A phenolic laminate pad on a gripper's clamp arm is held by one M6 socket screw, tightened to at most 4 kN, and would be crushed if it carried that force for long. This part must carry it to the steel arm instead, while still keeping the pad on. The pad has an 8.6 mm hole with a 12 mm recess from its front, 8 mm deep, which leaves 7 mm of laminate above the arm, and the screw's head, 10 mm across and 6 mm high, must stay below the pad's front. It works in emulsion spray, and two are needed a year.

The screw force has to go past the laminate, so this is a flanged sleeve that stands on the arm. It is turned from cold drawn 303 stainless bar, which cuts easily and needs no coating in the emulsion.

Below the collar it is 7.1 mm long, 0.1 mm more than the laminate there. The same 7 mm wouldn't be enough: if the laminate is 0.1 mm too thick, pressing it flush takes 7,000 × 0.1/7 × π/4 × (11.8² − 8.6²) = 5,100 N at a modulus of about 7 GPa, so it would carry the whole 4 kN. As the laminate's thickness varies, each sleeve's length below the collar is turned to 0.05 to 0.1 mm more than the laminate measured in its pad; 7.1 mm suits one of 7 mm. The screw then tightens on steel, and the collar just keeps the pad in place, with that much play. The collar is 11.8 mm across to drop into the 12 mm recess, and 1.5 mm thick. With the 6 mm head on top, at least 0.4 mm of the recess stays free.

The shank is 8.5 mm outside with a 6.4 mm bore. Its smallest face is the chamfered end on the arm, 8.1 mm across: 4,000 / (π/4 × (8.1² − 6.4²)) = 207 MPa. That is about the yield of soft 303, which would leave no reserve at 4 kN. The bar must therefore be ordered cold drawn, with a yield of at least 350 MPa: 350 / 207 = 1.7.

CAD program (FreeCAD, mm):

```python
"""Pad sleeve, drawn upside down: the collar's face under the screw's head lies on z = 0, and the end on the arm is at the top."""

import FreeCAD as App
import Part
from FreeCAD import Vector

PAD_SLEEVE, PAD_COLLAR = (8.5, 8.6), (11.8, 1.5)  # takes the screw's preload; under the collar, turned 0.05 to 0.1 longer than the pad's laminate, here 7
UP = Vector(0, 0, 1)


def turned(profile):
    """A round piece from its half section (radius, z)."""
    points = [Vector(r, 0, z) for r, z in profile]
    face = Part.Face(Part.makePolygon(points + points[:1]))
    return face.revolve(Vector(0, 0, 0), UP, 360)


def sleeve(outer, bore, long, edge=0.3):
    return [(bore / 2, 0), (outer / 2 - edge, 0), (outer / 2, edge), (outer / 2, long - edge), (outer / 2 - edge, long), (bore / 2, long)]


def top_hat(flange, outer, long, bore, edge):
    return [(bore / 2, 0), (flange[0] / 2, 0), (flange[0] / 2, flange[1]), (outer / 2, flange[1]), *sleeve(outer, bore, long, edge)[3:]]


PAD_SLEEVE_PROFILE = top_hat(PAD_COLLAR, *PAD_SLEEVE, 6.4, 0.2)

result = turned(PAD_SLEEVE_PROFILE)
Part.show(result)
```
